Over each folding arm of a turnstile sits a fixed knob that keeps the arm from being lifted and hides its latch from users' fingers. Measure r from the hub's axis and w along it, outward. The knob stands on a flat disc at w = 8, outside a ring of 58 mm radius, and must be held from behind the disc. The latch under it is 12 mm wide and needs room up to w = 15. The arm's horn, 18 mm wide, comes to w = 26.5 and must meet an adjustable M6 set screw at r = 65.5. That screw acts 29.5 mm from the arm's pivot, so a lift at mid-arm, 300 mm out, reaches it about ten times larger. It is touched and cleaned daily. 1,500 a year.

Being handled and seen, the knob is 304 stainless, polished. Its round top, groove and two recesses would take several milling set-ups, so it is investment cast and then drilled and tapped in a jig.

A 19 mm round bar, 36 mm wide, stands on a foot from r = 60 to 75, which clears the ring by 2 mm. One recess, 13.5 mm wide, makes room for the latch. The other, 19.5 mm wide, lets the horn in. Between them 10.5 mm of metal remains, and the M6 set screw has its thread there.

Two M5 threads, 27 mm apart, take screws from behind, so the knob can't be undone from the lane.

CAD program (CadQuery, mm):

```python
"""Arm stop. The knob over each arm is fixed: it covers the latch, and its set screw keeps the arm from lifting."""

from math import cos, radians, sin
import cadquery as cq

DISC_W = (2, 8)
TONGUE = 18
HORN_W = 26.5
LATCH_WIDTH = 12
KNOB, KNOB_D, KNOB_WIDTH = (70.5, 22), 19, 36
STOP_R, STOP_SCREWS, STOP_THREAD, SETTER_R = (60, 75), [(-13.5, 66), (13.5, 66)], 10, 65.5


def polar(r, angle):
    return r * cos(radians(angle)), r * sin(radians(angle))


holes = True

(inner, outer), foot, shelf = STOP_R, DISC_W[1], HORN_W - 1
side = cq.Workplane("YZ", origin=(-KNOB_WIDTH / 2, 0, 0))
groove_y, groove_z = polar(KNOB_D / 2 + 3, 50)
stop = (
    side.moveTo(inner, foot)
    .rect(outer - inner, shelf - foot, centered=False)  # foot
    .extrude(KNOB_WIDTH)
    .union(side.moveTo(*KNOB).circle(KNOB_D / 2).extrude(KNOB_WIDTH))
    .cut(side.moveTo(KNOB[0] + groove_y, KNOB[1] + groove_z).circle(5).extrude(KNOB_WIDTH))  # groove
)
stop = stop.cut(
    cq.Workplane("XY")
    .box(3, 3, KNOB_D)
    .rotate((0, 0, 0), (0, 0, 1), 45)
    .translate((0, KNOB[0] + KNOB_D / 2, KNOB[1]))
)  # notch on the crown
for width, height, w in ((TONGUE + 1.5, KNOB_D, shelf), (LATCH_WIDTH + 1.5, 7, foot)):  # room for the horn and the latch
    depth = KNOB_D + 2
    stop = stop.cut(
        cq.Workplane("XY", origin=(0, KNOB[0] - depth / 2, w))
        .box(width, depth, height, centered=(True, True, False))
    )
if holes:
    stop = stop.cut(cq.Workplane("XY").moveTo(0, SETTER_R).circle(6 / 2).extrude(HORN_W))
    screws = cq.Workplane("XY", origin=(0, 0, foot)).pushPoints(STOP_SCREWS)
    stop = stop.cut(screws.circle(5 / 2).extrude(STOP_THREAD))
    stop = stop.cut(screws.circle(4.2 / 2).extrude(STOP_THREAD + 2))

result = stop
```
